This cover closes a small servo's gearbox and carries its mounting ears. Heights are from the seam, positions from the body's centre.

1. Body 40.5 × 20.5 mm. The frame's face is at 2.4 mm; its screws are on 48.4 × 10 mm and need 4.6 mm holes open to the ends.
2. At x = 10.3, hold a 10 × 2.5 mm bearing with its underside at 8.6 mm. It takes 123 N. Seal the 6 mm shaft above it.
3. At x = −0.7 and −10.3, hold 5.5 × 1.5 mm bushes, undersides at 8.6 mm, under 120 N.
4. Stop a 2 mm pin, 5.7 mm from the output axis, at ±95° under 193 N. It reaches 7.7 mm high.
5. The deck has tapered sockets, 1.54 mm wide, at (15.3, 7.95) and (−15.3, −7.95). Shafts reaching 10.35 mm enter blind.
6. M2 screws arrive from below at (±17.6, ±7.6). Two M1.6 screws, with sealing rings under their heads, go down through the cover into the deck at (3.2, ±8). A 0.6 mm cord round the deck's lip seals the seam.
7. Splashes; 20,000 a year.

The cover combines ears, bearing seats, stops and screw bosses, and 20,000 a year repays a mould. I use PA6-GF30 because the ears and seats need stiffness. Walls are 1.0 mm and the ears 2.5 mm thick. The tool parts under the ears, and the walls above have at least 0.6° draft.

The bearing is pressed 0.04 mm into a ring under the roof, against a shoulder. A groove above it holds the shaft's O-ring. The bushes have their own bosses.

Each stop is a lug with a cradle for the pin. It touches 2 mm of the pin's length and 1.5 mm of its width: 193 / 3 = 64 MPa. The lugs are cored to avoid a thick lump.

Two tapered dowels reach 2.9 mm into the deck's sockets. The shafts enter their bushes only in the last 1.75 mm, so the cover is already aligned. Corner columns have 1.7 mm pilots in which the M2 screws form their threads.

The part in CadQuery (millimetres):

```python
"""Top cover. Z counts from the servo's base, so the seam lies at Z = 24: take 24 off for the brief's heights."""

import math
import cadquery as cq

LENGTH, WIDTH, HEIGHT = 40.5, 20.5, 36.5
COVER_Z = 24.0
CORNER_R, EDGE_R, BLEND_R, SEAM_BREAK = 0.8, 0.25, 0.2, 0.1
DRAFT = 0.6
WALL = 1.0
LEAD_IN = 0.2
LAND = 0.4
REBATE = 0.45
RING_POCKET = 0.4
FLOOR_R = 0.4
SCREW_X, SCREW_Y = 17.6, 7.6
CORNERS = [(sx * SCREW_X, sy * SCREW_Y) for sx in (-1, 1) for sy in (-1, 1)]
M2_CLEAR = 2.2
M2_PILOT = 1.7
M16_CLEAR = 1.8
COLUMN_R = 1.95
DOWEL_X = 15.3
DOWEL_Y = 7.95
DOWEL_D = 1.5
DOWEL_L = 2.9
DOWEL_TAPER = 2
DOWELS = [(DOWEL_X, DOWEL_Y), (-DOWEL_X, -DOWEL_Y)]
# gears as (module, teeth)
SECOND_PINION, THIRD_WHEEL = (0.4, 12), (0.4, 36)
THIRD_PINION, OUTPUT_WHEEL = (0.5, 12), (0.5, 32)


def centres(pinion, wheel):
    module, teeth = pinion
    return module * (teeth + wheel[1]) / 2


OUTPUT_X = 10.3
CENTRE_X = OUTPUT_X - centres(THIRD_PINION, OUTPUT_WHEEL)
SECOND_X = CENTRE_X - centres(SECOND_PINION, THIRD_WHEEL)
SHAFT_D = 2.0
BREAK = 0.1
ENTRY = 0.3
SHAFT_TOP = 34.35
SHAFT_PLAY = 0.25
BUSH_D = 5.5
BUSH_L = 1.5
BUSH_PRESS = 0.05
UPPER_OUTSIDE, UPPER_WIDTH, UPPER_Z = 10, 2.5, 32.6
STOP_R = 5.7
STOP_D = 2.0
TRAVEL = 95
EAR_Z, EAR_T, EAR_SPAN, EAR_R = 26.4, 2.5, 54.2, 1.5
EAR_HOLE_X, EAR_HOLE_Y, EAR_HOLE_D, EAR_SLOT = 24.2, 5.0, 4.6, 2.2
EAR_RIB_X, EAR_RIB_W, EAR_RIB_H = 25.1, 1.0, 0.8
SHOULDER_Z, SHOULDER_LOW, SHOULDER_KNEE, SHOULDER_CHAMFER = 32.7, 30.8, -8.0, 1.6
CROWN_Z, CROWN_R, CROWN_FOOT, CROWN_DRAFT = 34.9, 9.45, 29.0, 1.5
NOSE_X, NOSE_ANGLE = -15.1, 40
PANEL_L, PANEL_W, PANEL_FROM_TOP, PANEL_DEPTH = 5.0, 17.0, 0.5, 0.2
FRAME_X, FRAME_L, FRAME_W, FRAME_Z, FRAME_RIM, LABEL_Z = -7.5, 11.8, 18.4, 35.8, 0.7, 35.5
LABEL_R = 0.7
LABEL_GAP = 0.1
BOSS_D, BOSS_Z, BOSS_FACE_D, SHAFT_HOLE = 13.0, 36.3, 11.4, 6.2
RIB_R, RIB_W, RIB_Z, RIBS, PAD_D = 8.5, 0.8, 35.5, 6, 4.4
TOP_SCREWS = [(3.2, -8.0), (3.2, 8.0)]
TOP_SEAT_Z, TOP_BOSS_R, TOP_RECESS_R = 33.9, 1.9, 1.9
TOP_CAP_R = 2.6
TOP_POCKET_D = 2.75
PILOT_TOP = 30.3
TOP_RIB_Y, TOP_RIB_T, TOP_RIB_GAP = 7.9, 0.9, 2.1
SEAT_RING_D, SEAT_RELIEF_D, BUSH_BOSS_D, BEARING_PRESS = 12.6, 8.8, 7.4, 0.04
SEAL_GROOVE_D = 7.2
SEAL_GROOVE_H = 1.0
LUG_FROM, LUG_TO, LUG_T, LUG_HORN, LUG_Z = 5.2, 9.6, 3.0, 0.3, 29.4
LUG_CORE_R, LUG_CORE_L, LUG_CORE_W = 7.2, 2.2, 1.2
PILOT_PLAY = 0.05


def level(z):
    return cq.Workplane("XY", origin=(0, 0, z))


def polar(radius, degrees):
    return radius * math.cos(math.radians(degrees)), radius * math.sin(math.radians(degrees))


def rounded(length, width, radius):
    plan = cq.Sketch().rect(length, width)
    return plan.vertices().fillet(radius).reset() if radius else plan


def flared(length, width, radius, height, taper=DRAFT):
    """A block on a rounded plan, which widens by taper along its height."""
    grow = abs(height) * math.tan(math.radians(taper))
    far_end = rounded(length + 2 * grow, width + 2 * grow, radius + grow if radius else 0)
    return (
        cq.Workplane()
        .placeSketch(rounded(length, width, radius), far_end.moved(cq.Location(cq.Vector(0, 0, height))))
        .loft()
    )


def outline(inset, z):
    """The case's plan, drawn in by inset; inner outlines turn about the corner screws."""
    radius = WIDTH / 2 - SCREW_Y - inset if inset else CORNER_R
    return level(z).placeSketch(rounded(LENGTH - 2 * inset, WIDTH - 2 * inset, radius))


def discs(points, radius, z):
    return level(z).pushPoints(points).circle(radius)


def outward(points):
    """Points moved out by a wall's thickness, towards the case's corners."""
    return [(x + math.copysign(WALL, x), y + math.copysign(WALL, y)) for x, y in points]


def revolved(points, places):
    """A closed run of (radius, z), revolved about Z and set at each place."""
    body = cq.Workplane("XZ").polyline(points).close().revolve(360, (0, 0), (0, 1))
    return level(0).pushPoints(places).eachpoint(body, True)


def nose_plane():
    along, up = polar(1, NOSE_ANGLE)
    return cq.Plane(origin=(NOSE_X, 0, CROWN_Z), xDir=(along, 0, up), normal=(-up, 0, along))


def gear_house(inset):
    """The top cover's shoulder and crown, drawn in by inset: 0 is the outside, WALL the gear room."""
    half, rise = LENGTH / 2, SHOULDER_Z - SHOULDER_LOW
    slope = (
        cq.Workplane("XZ", origin=(0, 0, -inset))
        .polyline([(-half, SHOULDER_LOW), (SHOULDER_KNEE, SHOULDER_Z), (SHOULDER_KNEE, SHOULDER_Z + rise), (-half, SHOULDER_Z + rise)])
        .close()
        .extrude(WIDTH, both=True)
    )
    corner = (
        cq.Workplane("XZ", origin=(-0.4 * inset, 0, -inset))
        .polyline([(half - SHOULDER_CHAMFER, SHOULDER_Z), (half + 1, SHOULDER_Z - SHOULDER_CHAMFER - 1), (half + 1, SHOULDER_Z)])
        .close()
        .extrude(WIDTH, both=True)
    )
    shoulder = (
        outline(inset, EAR_Z)
        .extrude(COVER_Z - EAR_Z)
        .union(outline(inset, EAR_Z).extrude(SHOULDER_Z - inset - EAR_Z, taper=DRAFT))
        .cut(slope)
        .cut(corner)
    )
    if not inset:
        shoulder = shoulder.edges().filter(lambda e: e.BoundingBox().zmin > CROWN_FOOT).fillet(BLEND_R)

    radius, back = CROWN_R - inset, -half + 0.3 + inset
    above_nose = cq.Workplane(nose_plane()).workplane(offset=-inset).rect(2 * LENGTH, 2 * WIDTH).extrude(HEIGHT)
    house = (
        level(CROWN_FOOT)
        .moveTo(back, -radius)
        .lineTo(OUTPUT_X, -radius)
        .threePointArc((OUTPUT_X + radius, 0), (OUTPUT_X, radius))
        .lineTo(back, radius)
        .close()
        .extrude(CROWN_Z - inset - CROWN_FOOT, taper=CROWN_DRAFT)
        .cut(above_nose)
        .edges()
        .filter(lambda e: e.Center().z > SHOULDER_Z - 1 - inset)
        .fillet(FLOOR_R if inset else EDGE_R)
    )
    return house.union(shoulder)


def gear_room():
    """The hollow of the top cover, with its columns, seats and stop lugs left standing."""
    shafts = [(CENTRE_X, 0), (SECOND_X, 0)]
    seat_top, pilot_z = UPPER_Z + UPPER_WIDTH, COVER_Z + REBATE
    seat_r = (UPPER_OUTSIDE - BEARING_PRESS) / 2
    room = gear_house(WALL).union(outline(LAND, COVER_Z).extrude(REBATE))

    # corner columns, which stand on those of the deck
    column = flared(2 * (COLUMN_R + WALL), 2 * (COLUMN_R + WALL), COLUMN_R, CROWN_Z - COVER_Z)
    room = room.cut(level(pilot_z).pushPoints(outward(CORNERS)).eachpoint(column, True))

    # a rib over each dowel, and one each side of each top screw; they stand on the deck too
    dowel_rib = flared(DOWEL_D + 2 * WALL, DOWEL_D + 2 * WALL, DOWEL_D / 2, CROWN_Z - COVER_Z)
    room = room.cut(level(pilot_z).pushPoints(outward(DOWELS)).eachpoint(dowel_rib, True))
    rib_feet = [(x, math.copysign((TOP_RIB_Y + WIDTH / 2) / 2, y)) for x, y in TOP_SCREWS]
    screw_rib = flared(TOP_RIB_T, WIDTH / 2 - TOP_RIB_Y, 0, CROWN_Z - COVER_Z)
    beside = [(x + side * (TOP_RIB_GAP + TOP_RIB_T) / 2, y) for x, y in rib_feet for side in (-1, 1)]
    room = room.cut(level(pilot_z).pushPoints(beside).eachpoint(screw_rib, True))

    # bosses under the roof
    room = (
        room.cut(discs(TOP_SCREWS, TOP_CAP_R, UPPER_Z).extrude(CROWN_Z - UPPER_Z))
        .cut(discs([(OUTPUT_X, 0)], SEAT_RING_D / 2, UPPER_Z).extrude(CROWN_Z - UPPER_Z))
        .cut(discs(shafts, BUSH_BOSS_D / 2, UPPER_Z + BREAK).extrude(CROWN_Z - UPPER_Z))
    )

    # cored lugs, each with a cradle for the stop pin, and tied to the rib beside it
    tie = flared(TOP_RIB_T, WIDTH / 2 - TOP_RIB_Y, 0, CROWN_Z - LUG_Z)
    tie_feet = [(x + TOP_RIB_GAP / 2 + TOP_RIB_T + 2 * BREAK, y) for x, y in rib_feet]
    room = room.cut(level(LUG_Z).pushPoints(tie_feet).eachpoint(tie, True))
    for side in (-1, 1):
        radial = cq.Plane(origin=(OUTPUT_X, 0, LUG_Z), xDir=(*polar(1, side * TRAVEL), 0), normal=(0, 0, 1))
        back = side * (STOP_D / 2 + LUG_T)
        lug = flared(LUG_TO - LUG_FROM, abs(back) - LUG_HORN, 0, CROWN_Z - LUG_Z)
        lug_foot = ((LUG_FROM + LUG_TO) / 2, (back + side * LUG_HORN) / 2)
        cradle = cq.Workplane(radial).pushPoints([(STOP_R, 0)]).circle((STOP_D + PILOT_PLAY) / 2).extrude(UPPER_Z - LUG_Z)
        core = (
            cq.Workplane(radial)
            .pushPoints([(LUG_CORE_R, back - side * LUG_T / 2)])
            .slot2D(LUG_CORE_L, LUG_CORE_W)
            .extrude(CROWN_Z - WALL - LUG_Z, taper=DRAFT)
        )
        room = (
            room.cut(cq.Workplane(radial).pushPoints([lug_foot]).eachpoint(lug, True))
            .union(cradle)
            .union(core)
        )

    # bearing seat, O-ring groove and shaft hole
    room = room.union(revolved(
        [(0, UPPER_Z), (seat_r + LEAD_IN, UPPER_Z), (seat_r, UPPER_Z + LEAD_IN), (seat_r, seat_top), (SEAT_RELIEF_D / 2, seat_top),
         (SEAT_RELIEF_D / 2, seat_top + BREAK), (SEAL_GROOVE_D / 2, seat_top + BREAK), (SEAL_GROOVE_D / 2, seat_top + SEAL_GROOVE_H),
         (SHAFT_HOLE / 2, seat_top + SEAL_GROOVE_H), (SHAFT_HOLE / 2, HEIGHT), (0, HEIGHT)],
        [(OUTPUT_X, 0)],
    ))

    # bush seats, with room for the shafts' ends
    bush_r, bush_top = (BUSH_D - BUSH_PRESS) / 2, UPPER_Z + BUSH_L
    room = room.union(revolved(
        [(0, UPPER_Z), (bush_r + 2 * BREAK, UPPER_Z), (bush_r, UPPER_Z + 2 * BREAK), (bush_r, bush_top),
         (SHAFT_D / 2 + BREAK, bush_top), (SHAFT_D / 2 + BREAK, SHAFT_TOP + SHAFT_PLAY), (0, SHAFT_TOP + SHAFT_PLAY)],
        shafts,
    ))

    # screw holes
    room = room.union(revolved(
        [(0, pilot_z), (M2_CLEAR / 2, pilot_z), (M2_PILOT / 2, pilot_z + 0.3), (M2_PILOT / 2, PILOT_TOP), (0, PILOT_TOP)],
        CORNERS,
    ))
    depth = TOP_SEAT_Z - RING_POCKET - COVER_Z
    mouth_r = M16_CLEAR / 2 + depth * math.tan(math.radians(DRAFT))
    return room.union(discs(TOP_SCREWS, mouth_r, COVER_Z).extrude(depth, taper=DRAFT))


def ears():
    return (
        level(EAR_Z)
        .placeSketch(rounded(EAR_SPAN, WIDTH, EAR_R))
        .extrude(EAR_T, taper=DRAFT)
        .cut(level(EAR_Z).rarray(2 * EAR_HOLE_X, 2 * EAR_HOLE_Y, 2, 2).circle(EAR_HOLE_D / 2).extrude(EAR_T))
        .cut(level(EAR_Z).rarray(EAR_SPAN, 2 * EAR_HOLE_Y, 2, 2).rect(EAR_SPAN - 2 * EAR_HOLE_X, EAR_SLOT).extrude(EAR_T))
        .faces(">Z")
        .edges()
        .chamfer(SEAM_BREAK)
        .union(level(EAR_Z + EAR_T).placeSketch(rounded(2 * EAR_RIB_X, EAR_RIB_W, EDGE_R)).extrude(EAR_RIB_H, taper=3))
        .faces(">Z")
        .edges()
        .fillet(BLEND_R)
    )


def crown_rib(length):
    return (
        cq.Workplane()
        .box(length, RIB_W, RIB_Z - CROWN_Z, centered=(False, True, False))
        .faces(">Z")
        .edges()
        .fillet(BLEND_R)
    )


cover = gear_house(0).union(ears())

# sunk panel in the nose
panel = flared(PANEL_L, PANEL_W, 0.4, -PANEL_DEPTH, taper=-(NOSE_ANGLE + 2))
cover = cover.cut(cq.Workplane(nose_plane()).pushPoints([(-PANEL_FROM_TOP - PANEL_L / 2, 0)]).eachpoint(panel, True))

# label frame
frame = (
    cq.Workplane("XY", origin=(FRAME_X, 0, CROWN_Z - 2 * EDGE_R))
    .placeSketch(rounded(FRAME_L, FRAME_W, 0.4))
    .extrude(FRAME_Z - CROWN_Z + 2 * EDGE_R, taper=CROWN_DRAFT)
)
label = (
    cq.Workplane("XY", origin=(FRAME_X, 0, LABEL_Z))
    .placeSketch(rounded(FRAME_L - 2 * FRAME_RIM, FRAME_W - 2 * FRAME_RIM, LABEL_R + LABEL_GAP))
    .extrude(FRAME_Z - LABEL_Z)
)
cover = cover.union(frame).faces(">Z").edges().chamfer(SEAM_BREAK).cut(label)

# output boss, its six ribs, and the pad over the centre shaft
cover = cover.union(revolved(
    [(0, CROWN_Z), (BOSS_D / 2, CROWN_Z), (BOSS_D / 2 - 0.05, BOSS_Z - LEAD_IN), (BOSS_D / 2 - EDGE_R, BOSS_Z),
     (BOSS_FACE_D / 2, BOSS_Z), (BOSS_FACE_D / 2 - LEAD_IN, HEIGHT), (0, HEIGHT)],
    [(OUTPUT_X, 0)],
))
for angle in range(0, 360, 360 // RIBS):
    reach = OUTPUT_X - CENTRE_X if angle == 180 else RIB_R
    cover = cover.union(crown_rib(reach).rotate((0, 0, 0), (0, 0, 1), angle).translate((OUTPUT_X, 0, CROWN_Z)))
cover = cover.union(revolved(
    [(0, CROWN_Z), (PAD_D / 2, CROWN_Z), (PAD_D / 2 - 0.05, RIB_Z - LEAD_IN), (PAD_D / 2 - EDGE_R, RIB_Z), (0, RIB_Z)],
    [(CENTRE_X, 0)],
))

# seats of the two top screws
cover = (
    cover.union(discs(TOP_SCREWS, TOP_BOSS_R, SHOULDER_Z).extrude(TOP_SEAT_Z - SHOULDER_Z, taper=CROWN_DRAFT))
    .cut(discs(TOP_SCREWS, TOP_RECESS_R, TOP_SEAT_Z).extrude(RIB_Z - TOP_SEAT_Z))
    .cut(discs(TOP_SCREWS, TOP_POCKET_D / 2, TOP_SEAT_Z).extrude(-RING_POCKET))  # for a sealing ring
    .cut(gear_room())
)

# dowels
tip, r = COVER_Z + REBATE - DOWEL_L, DOWEL_D / 2 - (DOWEL_L - ENTRY) * math.tan(math.radians(DOWEL_TAPER))
cover = cover.union(revolved(
    [(0, tip), (r - ENTRY, tip), (r, tip + ENTRY), (DOWEL_D / 2, tip + DOWEL_L), (0, tip + DOWEL_L)],
    DOWELS,
))

result = cover
```
